- Single-width cap for a keyboard's two rear rows: 29 in each keyboard, 870,000 a year.
- Datum: the switch stem's shoulder, z = 0, on the key's axis; x along the row, y rearwards.
- Stem: a cross 4 mm long both ways and 3.6 high, its arm along x 1.3 thick and along y 1.1. The cap must pull off by hand and go back on many times.
- Neighbouring keys at 19.05 mm pitch, moving independently.
- Stroke 4 mm. The switch's housing is 10.5 mm square at z = 0, widening to 13.9 at z = −6.6, with a 15.6 mm flange whose top is at z = −5.6. The stem slides in an opening through the housing's top, 7.3 mm along x and 5.9 along y, and whatever sits on the shoulder follows it in. Pressed, all of this is 4 mm higher against the cap.
- Fingers rub it all day, and must find its middle without looking.
- A shelf passes 19 mm above the shoulder.

Rubbing fingers and a repeated press fit both suit acetal, and at this number the cap is injection-moulded. The shape has to leave the mould straight, so all four sides slope.

The rim is 18.05 mm square, which leaves 1 mm between caps. It hangs 0.6 mm below the shoulder and so stops 1 mm above the switch's flange. Walls are 1.3 mm and the roof 1.5.

The top is dished 0.6 mm from side to side to centre the finger. It stands 11.3 mm above the rim at the rear and 10.9 at the front.

The post is Ø5.6. Its socket is 0.1 mm larger than the cross, and eight small crush ribs, four to each arm, grip it with 0.1 mm of interference. Ribs give way where a full-face fit would split the thin post. The socket is cored on up to the roof, so that the post does not leave a sink mark in the top.

The part in FreeCAD (millimetres):

```python
"""Keycap R1 1u. Here z = 0 is the rim, 0.6 below the stem's shoulder."""

import FreeCAD as App
import Part
from FreeCAD import Vector
from math import atan2, degrees, hypot, radians, tan

FINE_DRAFT = 0.5
UNIT = 19.05
CAP_GAP, CAP_WALL, CAP_ROOF = 1, 1.3, 1.5
CAP_REAR_IN, CAP_FRONT_IN, CAP_SIDE_IN = 0.6, 3.3, 2.8
CAP_RIM_R, CAP_TOP_R, CAP_EDGE_R, CAP_DISH = 0.8, 1.4, 0.3, 0.6
CAP_HEIGHTS = (11.3, 10.9)  # rear, front
POST_D, POST_Z = 5.6, 0.6
CROSS = 4
CROSS_ARMS = (1.3, 1.1)
CROSS_H = 3.6
CROSS_PLAY, CROSS_GRIP, CRUSH_R, CRUSH_AT = 0.1, 0.1, 0.25, 1.35  # the cap's socket and its crush ribs

ORIGIN, X_AXIS, Y_AXIS, Z_AXIS = Vector(0, 0, 0), Vector(1, 0, 0), Vector(0, 1, 0), Vector(0, 0, 1)


def rounded_rect(width, depth, radius):
    """The outline of a rectangle with rounded corners, centred on the origin."""
    x, y = width / 2 - radius, depth / 2 - radius
    arcs = [
        Part.makeCircle(radius, Vector(cx, cy, 0), Z_AXIS, start, start + 90)
        for cx, cy, start in ((x, y, 0), (-x, y, 90), (-x, -y, 180), (x, -y, 270))
    ]
    edges = []
    for arc, following in zip(arcs, arcs[1:] + arcs[:1]):
        edges += [arc, Part.makeLine(arc.Vertexes[-1].Point, following.Vertexes[0].Point)]
    return Part.Wire(edges)


def cap_top():
    """The place of the plane through the edges of the cap's top, and the top's depth in it."""
    rear_h, front_h = CAP_HEIGHTS
    run, rise = UNIT - CAP_GAP - CAP_REAR_IN - CAP_FRONT_IN, rear_h - front_h
    centre = Vector(0, (CAP_FRONT_IN - CAP_REAR_IN) / 2, (rear_h + front_h) / 2)
    return App.Placement(centre, App.Rotation(X_AXIS, degrees(atan2(rise, run)))), hypot(run, rise)


def cap_body(wall, roof):
    """The cap's outside, or with wall and roof its hollow: four sloping sides under a dished top."""
    width = depth = UNIT - CAP_GAP
    top, top_d = cap_top()
    top_w = width - 2 * CAP_SIDE_IN
    rim = rounded_rect(width - 2 * wall, depth - 2 * wall, CAP_RIM_R)
    crest = rounded_rect(top_w - 2 * wall, top_d - 2 * wall, CAP_TOP_R - wall / 2)
    crest.Placement = top * App.Placement(Vector(0, 0, 0.05), App.Rotation())
    body = Part.makeLoft([rim, crest], True, True)
    radius = top_w**2 / (8 * CAP_DISH) + CAP_DISH / 2
    dish = Part.makeCylinder(
        radius, 2 * depth, Vector(0, -depth, radius - CAP_DISH - roof), Y_AXIS
    )
    dish.Placement = top
    body = body.cut(dish)
    dished = max(body.Faces, key=lambda face: face.CenterOfMass.z)
    return body.makeFillet(CAP_EDGE_R, dished.Edges)


def cap_post():
    """A post whose cross socket grips the stem with eight crush ribs and is cored on up to the roof."""
    high = max(CAP_HEIGHTS)
    draft = high * tan(radians(FINE_DRAFT))
    post = Part.makeCone(POST_D / 2, POST_D / 2 + draft, high)
    for arm, turn in zip(CROSS_ARMS, (0, 90)):
        length, width = CROSS + CROSS_PLAY, arm + CROSS_PLAY
        socket = Part.makeBox(length, width, CROSS_H, Vector(-length / 2, -width / 2, 0))
        rib_y = (arm - CROSS_GRIP) / 2 + CRUSH_R
        for x in (-CRUSH_AT, CRUSH_AT):
            for y in (-rib_y, rib_y):
                socket = socket.cut(Part.makeCylinder(CRUSH_R, CROSS_H, Vector(x, y, 0)))
        x, z = CROSS / 2, (arm - CROSS_GRIP) / 2
        # a wedge narrows along its y, so it is stood up
        core = Part.makeWedge(
            -x, 0, -z, -z + draft, -x + draft,
            x, high, z, z - draft, x - draft,
        )
        core = core.rotated(ORIGIN, X_AXIS, 90).translated(Vector(0, 0, CROSS_H))
        for tool in (socket, core):
            post = post.cut(tool.rotated(ORIGIN, Z_AXIS, turn))
    return post.removeSplitter()


def make_keycap():
    post = cap_post().translated(Vector(0, 0, POST_Z)).common(cap_body(CAP_WALL / 2, CAP_ROOF / 2))
    shell = cap_body(0, 0).cut(cap_body(CAP_WALL, CAP_ROOF))
    return post.fuse(shell)


result = make_keycap()
Part.show(result)
```
